- Winds up the pull cord of a salad spinner, houses its return spring and turns a clutch.
- Datum: axis of a fixed post, about 6.0 mm radius; height 0 is the boss it rests on.
- Cord: 2 mm, 530 mm to be wound, running at 26 mm radius. It leaves towards an eye at +12. Pull 40 N.
- Clutch: sits round the post up to +4.85, with a hexagon socket 16.7 mm across flats, open upward.
- Spring: strip 8 mm wide, coils up to 17.5 mm radius. Its outer end is a hook of 1.7 mm inner radius, 20.2 mm from the axis.
- A separate disc, 2 mm thick and 23.6 mm in radius, must close the spring in and runs on the post as a second bearing.
- Room: a wall at 31.1 mm radius; ribs above at +18.8.
- For assembly a peg must lock it from below. It slides through 3.5 mm holes in the housing and the gear, 19.3 mm from the axis.
- Damp; 100,000 a year.

One layer of cord keeps the pull even. At 26 mm radius, 530 mm makes 3.25 turns; at 2.05 mm pitch they take 3.25 × 2.05 + 2 = 8.7 mm, so the groove is 9 mm wide. The flanges reach 30.5 mm radius, which leaves about 0.6 mm to the wall, too little for the cord to slip through.

The spring lies inside the barrel, in a cup of 23 mm radius, which saves height. A pin in the cup takes the spring's hook. The closing disc snaps under a 0.4 mm lip at the mouth. With a bearing at each end, the cord pulls between the two and does not tilt the drum.

Below, a hexagon 16.4 mm across flats and 5 mm long passes 40 × 26 = 1,040 N·mm to the clutch. Two holes in the floor take the peg.

Acetal runs on the post without grease. Two slides form the groove, and one of them carries the pin for the cord's hole, behind which the knot lies.

The model, in FreeCAD:

```python
"""Drum. Height 0 here is the underside of the lower flange, 5 mm above the boss that the drum rests on.
The groove is three layers of cord deep. The shield snaps in under the lip of the spring's cup."""

import math

import FreeCAD as App
import Part
from FreeCAD import Vector

WALL = 2
RIB_DRAFT = 0.6
PLAY = 0.15
PEG_D, PEG_AT = 3.5, 19.3  # drains in housing, gear and drum; in line, they take the peg that locks the wound drum for assembly
CORD_D = 2
CORD_R = 26
GEAR_Z = 113
GEAR_H = 8
POST_R = 6.1
DRUM_Z, DRUM_H, FLANGE_R, DRUM_HEX = 126, 13, 30.5, 16.4
SHIELD_R, SHIELD_LIP = 23.6, 0.4
STRIP_T = 0.3
HOOK_R = 1.85
HOOK_AT = 20.2
CORD_Z = DRUM_Z + WALL + CORD_D / 2 + 0.3
CUP_R = CORD_R - CORD_D / 2 - WALL


def turned(*corners):
    points = [Vector(r, 0, z) for r, z in corners]
    face = Part.Face(Part.makePolygon(points + points[:1]))
    return face.revolve(Vector(0, 0, 0), Vector(0, 0, 1), 360)


def hexagon(across_flats, z):
    radius = across_flats / 2 / math.cos(math.pi / 6)
    points = [Vector(radius * math.cos(i * math.pi / 3), radius * math.sin(i * math.pi / 3), z) for i in range(6)]
    return Part.makePolygon(points + points[:1])


def anchor_hole():
    """Through the drum's barrel; the cord's knot lies behind it, beside the spring."""
    radius, length = CORD_D / 2 + 0.3, CORD_R - CUP_R + 0.5
    return Part.makeCone(
        radius, radius - length * math.tan(math.radians(1)), length,
        Vector(0, CORD_R, CORD_Z - DRUM_Z + 0.2), Vector(0, -1, 0))


barrel_r, hub_h, ledge, seat_r = CUP_R + WALL, DRUM_Z - GEAR_Z - GEAR_H, DRUM_H - WALL, SHIELD_R + 0.05
drum = turned((0, 0), (FLANGE_R, 0), (FLANGE_R, WALL - 0.5), (barrel_r, WALL), (barrel_r, ledge), (FLANGE_R, ledge + 0.5),
              (FLANGE_R, DRUM_H), (seat_r, DRUM_H), (seat_r - SHIELD_LIP, DRUM_H - SHIELD_LIP), (seat_r, DRUM_H - 2 * SHIELD_LIP),
              (seat_r, ledge), (CUP_R + 0.1, ledge), (CUP_R, WALL), (0, WALL))

hex_end = DRUM_HEX - 2 * hub_h * math.tan(math.radians(RIB_DRAFT))
hub = Part.makeLoft([hexagon(DRUM_HEX, 0), hexagon(hex_end, -hub_h)], True)
bore = Part.makeCone(POST_R + PLAY - 0.1, POST_R + PLAY - 0.2, hub_h + WALL, Vector(0, 0, -hub_h))
drum = drum.fuse(hub).cut(bore)

# pin for the spring's hook
pin = Part.makeCone(
    HOOK_R - STRIP_T / 2, HOOK_R - STRIP_T / 2 - 0.1, ledge - WALL - 0.1, Vector(0, -HOOK_AT, WALL))
drum = drum.fuse(pin).cut(anchor_hole())

for x in (PEG_AT, -PEG_AT):
    drum = drum.cut(Part.makeCylinder(PEG_D / 2, WALL, Vector(x, 0, 0)))

result = drum
Part.show(result)
```
